- Keeps a battery pack from rattling in its box on a wheeled, hand-guided tool.
- The pack is 162 × 70 × 54 mm, weighs 990 g and has corners of 3 mm radius. Ribs locate it on its sides and on the face away from the lid.
- With the box shut, the gap between the pack's 162 × 70 mm face and the flat inside of the lid is 2 mm. The lid is nylon, and is clear over the whole of that face.
- The lid comes off when the pack is changed; the part must not fall out then.
- Load: the pack's weight, and jolts from kerbs and steps.
- Inside a sealed box, -20 to 55 °C.
- 100 a year.

The gap is 2 mm, but pack and printed box both vary, so a rigid spacer would either rattle or strain the lid. Foam 3 mm thick is squeezed by a third and takes up the difference.

It measures 152 × 60 mm, 5 mm inside the pack's face all round. The edges then have room to spread, and the pad need not be placed exactly. At rest, the pack's 9.7 N over 91 cm² is only 1.1 kPa, so the foam is hardly pressed further when the box lies on its lid.

The pad is glued to the lid and comes away with it when the pack is changed. The corners are rounded to 5 mm, because sharp ones peel first. It is cut flat from sheet on the laser and needs no tool of its own.

The model, in build123d:

```python
"""Foam pad."""

import math
from build123d import *

PACK = (162, 70, 54)


def polar(r, angle):
    return r * math.cos(math.radians(angle)), r * math.sin(math.radians(angle))


def outline(*spots, on=Plane.XY):
    """A sketch through spots, anticlockwise: a corner (x, y), a rounded corner (x, y, r), or a lobe ((x, y), r) round a centre; r < 0 is a bay."""
    lobes = [(Vector(*s[0]), s[1]) if isinstance(s[0], tuple) else (Vector(*s[:2]), 0) for s in spots]
    ways = [Vector(*polar(1, math.degrees(math.atan2((b - a).Y, (b - a).X) + math.asin((ra - rb) / (b - a).length)))) for (a, ra), (b, rb) in zip(lobes, lobes[1:] + lobes[:1])]
    arcs = []
    for spot, (centre, r), come, go in zip(spots, lobes, ways[-1:] + ways[:-1], ways):
        if r:
            arcs.append((centre + Vector(come.Y, -come.X) * r, centre + Vector(go.Y, -go.X) * r, come))
        else:
            back = spot[2] * math.tan(math.radians(come.get_angle(go)) / 2) if len(spot) == 3 else 0
            arcs.append((centre - come * back, centre + go * back, come))
    with BuildSketch(on) as sketch:
        with BuildLine():
            for (start, end, way), following in zip(arcs, arcs[1:] + arcs[:1]):
                if (end - start).length > 1e-6:
                    TangentArc(start, end, tangent=way)
                Line(end, following[0])
        make_face()
    return sketch.sketch


def oblong(x0, x1, y0, y1, r=0, on=Plane.XY):
    return outline((x0, y0, r), (x1, y0, r), (x1, y1, r), (x0, y1, r), on=on)


def level(z):
    return Plane.XY.offset(z)


def centred(size, centre=(0, 0), play=0, r=0, z=0):
    return oblong(*(c + side * (s / 2 + play) for c, s in zip(centre, size[:2]) for side in (-1, 1)), r, on=level(z))


FOAM_T = 3

with BuildPart() as part:
    extrude(centred((PACK[0] - 10, PACK[1] - 10), r=5), FOAM_T)

result = part.part
```
